This panel carries the controls in a recess at a vehicle's front; 12 a year.

Datum: vehicle's middle (x), floor (z), panel's front face. Two welded posts have inner faces at x = ±283, up to 1 mm out, with M6 threads at z = 165 and 425, 27 in front of the face. The vehicle's end is 50 in front. A roof is at z = 438; keep clear below 140.

Devices at (x, z):
- key switch (-98, 384), main switch (-4, 374): 22.3 holes
- loudspeaker (-186, 362): 92 hole, M4 on 90 x 90
- screen (-24, 245): 124 x 84 opening, M4 on 142 x 98
- status display (-195, 222): 20 hole, M4 90 apart in x
- charging receiver (180, 292): M4 on 130 x 190; two leads at x ±18, 55 above its centre, each needing 20, carrying 85 kHz

About 3.5 kg in all, plus finger pressure.

The threads lie in front of the face, so the panel is a shallow U that opens towards the user. It is 3 mm DC01, laser cut, folded twice and powder coated. The flanges reach 48 forward, 2 short of the vehicle's end, and also stiffen the face against finger pressure.

Over the flanges it is 562.8 wide. That leaves 1.6 to each post, or 0.6 to 2.6 where a post is 1 out. Washers picked to fill the gap at each screw let a welded frame that is slightly out still take the panel. It runs from z = 140 to 437, 1 below the roof.

The openings follow the devices, with one exception. The receiver's two leads share a single slot of 56 x 20 instead of two holes. Their alternating currents cancel only when taken together; a bridge of steel between them would heat up.

The outline's edges are broken by 0.3, by hand while the sheet is flat; those of the openings are only deburred.

The model, in FreeCAD:

```python
"""Control panel."""

import FreeCAD as App
import Part
from FreeCAD import Vector

END = 1600
HEIGHT = 450
SKIN = 2
DECK_T = 6
EDGE_BREAK = 0.3  # on the outline's cut edges, brushed by hand before coating
TOP = HEIGHT - DECK_T
SLOT_TOP = 140  # the panel's lower edge; the space below is kept clear
BAY_X, BAY_DEPTH, PANEL_T = 283, 50, 3  # the recess for the controls
PANEL_SHIM = 1.6  # nominal gap to each post; washers picked at each screw take up what the welded frame is off
COVER_SCREW_Z = (165, 425)
PANEL_SCREW_Y = 1577
CLEAR = {3: 3.4, 4: 4.5, 5: 5.5, 6: 6.6, 8: 9, 10: 11, 12: 13.5, 16: 17.5}  # ISO 273 clearance holes
BUTTON_HOLE = 22.3  # IEC 60947-5-1 hole for 22 mm controls
ROOF_T = 6
ROOF_UNDER = TOP - ROOF_T
SPEAKER_AT = (-186, 362)
SPEAKER_PITCH = 90
SPEAKER_HOLE = 92
KEY_AT, SWITCH_AT = (-98, 384), (-4, 374)
SCREEN_AT = (-24, 245)
SCREEN_PITCH = (142, 98)
SCREEN_CUT = (124, 84)
STATUS_AT = (-195, 222)
STATUS_PITCH = 90
CHARGE_AT = (180, 292)
CHARGE_PITCH = (130, 190)
CHARGE_PLUGS = [(-18, 55), (18, 55)]
PLUG_HOLE = 20

PANEL_X = BAY_X - PANEL_SHIM
PANEL_BACK = SKIN - BAY_DEPTH
PANEL_TOP = ROOF_UNDER - 1
CUT_Y, CUT_DEPTH = -1, PANEL_T + 2  # cutters stand 1 mm proud of the sheet on both sides


def grid(w, h, at=(0, 0)):
    return [(at[0] + s * w / 2, at[1] + e * h / 2) for s in (-1, 1) for e in (-1, 1)]


def both(half):
    """An outline's first half, continued through its mirror image."""
    return half + [(-x, y) for x, y in reversed(half)]


def folded(outline, t, r):
    """A sheet folded to a channel, with inside radius r."""
    points = [Vector(x, y, SLOT_TOP) for x, y in outline]
    height = PANEL_TOP - SLOT_TOP
    sheet = Part.Face(Part.makePolygon(points + points[:1])).extrude(Vector(0, 0, height))
    for y, radius in ((t, r + t), (0, r)):
        bends = [e for e in sheet.Edges if abs(e.Length - height) < 1e-4 and abs(e.CenterOfMass.y - y) < 1e-4]
        sheet = sheet.makeFillet(radius, bends)
    return sheet


def cut_edges(part):
    """The edges round both sides of a folded sheet, without the short ones across its thickness."""
    edges = []
    for e in part.Edges:
        c = e.CenterOfMass
        at_end = min(abs(c.z - SLOT_TOP), abs(c.z - PANEL_TOP)) < 1e-4
        at_back = abs(c.y - PANEL_BACK) < 1e-4
        if at_end != at_back:
            edges.append(e)
    return edges


def discs(points, d):
    return [Part.makeCylinder(d / 2, CUT_DEPTH, Vector(x, CUT_Y, z), Vector(0, 1, 0)) for x, z in points]


def slot(a, b, d):
    """A level slot between two centres."""
    r = d / 2
    (x1, z), (x2, _) = a, b
    p1, p2 = Vector(x1, CUT_Y, z - r), Vector(x2, CUT_Y, z - r)
    p3, p4 = Vector(x2, CUT_Y, z + r), Vector(x1, CUT_Y, z + r)
    outline = [
        Part.LineSegment(p1, p2),
        Part.Arc(p2, Vector(x2 + r, CUT_Y, z), p3),
        Part.LineSegment(p3, p4),
        Part.Arc(p4, Vector(x1 - r, CUT_Y, z), p1),
    ]
    return Part.Face(Part.Wire([g.toShape() for g in outline])).extrude(Vector(0, CUT_DEPTH, 0))


def window(at, w, h, r):
    """A rectangular opening with rounded corners."""
    box = Part.makeBox(w, CUT_DEPTH, h, Vector(at[0] - w / 2, CUT_Y, at[1] - h / 2))
    return box.makeFillet(r, [e for e in box.Edges if e.BoundBox.YLength > 1])


PANEL_LINE = both([(PANEL_X - PANEL_T, 0), (PANEL_X - PANEL_T, PANEL_BACK), (PANEL_X, PANEL_BACK), (PANEL_X, PANEL_T)])
STATUS_SCREWS = [(STATUS_AT[0] + s * STATUS_PITCH / 2, STATUS_AT[1]) for s in (-1, 1)]
SPEAKER_SCREWS, SCREEN_SCREWS, CHARGE_SCREWS = grid(SPEAKER_PITCH, SPEAKER_PITCH, SPEAKER_AT), grid(*SCREEN_PITCH, SCREEN_AT), grid(*CHARGE_PITCH, CHARGE_AT)

panel = folded(PANEL_LINE, PANEL_T, PANEL_T)

cuts = [
    Part.makeCylinder(CLEAR[6] / 2, 2 * BAY_X, Vector(-BAY_X, END - BAY_DEPTH - PANEL_SCREW_Y, z), Vector(1, 0, 0))
    for z in COVER_SCREW_Z
]
cuts += discs([KEY_AT, SWITCH_AT], BUTTON_HOLE)
cuts += discs([SPEAKER_AT], SPEAKER_HOLE)
cuts += discs([STATUS_AT], PLUG_HOLE)
# one slot for both of the coil's cores: their alternating current would heat steel between them
plugs = [(CHARGE_AT[0] + x, CHARGE_AT[1] + z) for x, z in CHARGE_PLUGS]
cuts.append(slot(plugs[0], plugs[1], PLUG_HOLE))
cuts += discs(SPEAKER_SCREWS + SCREEN_SCREWS + STATUS_SCREWS + CHARGE_SCREWS, CLEAR[4])
cuts.append(window(SCREEN_AT, *SCREEN_CUT, 3))
panel = panel.cut(cuts).Solids[0]

panel = panel.makeChamfer(EDGE_BREAK, cut_edges(panel))

result = panel
Part.show(result)
```
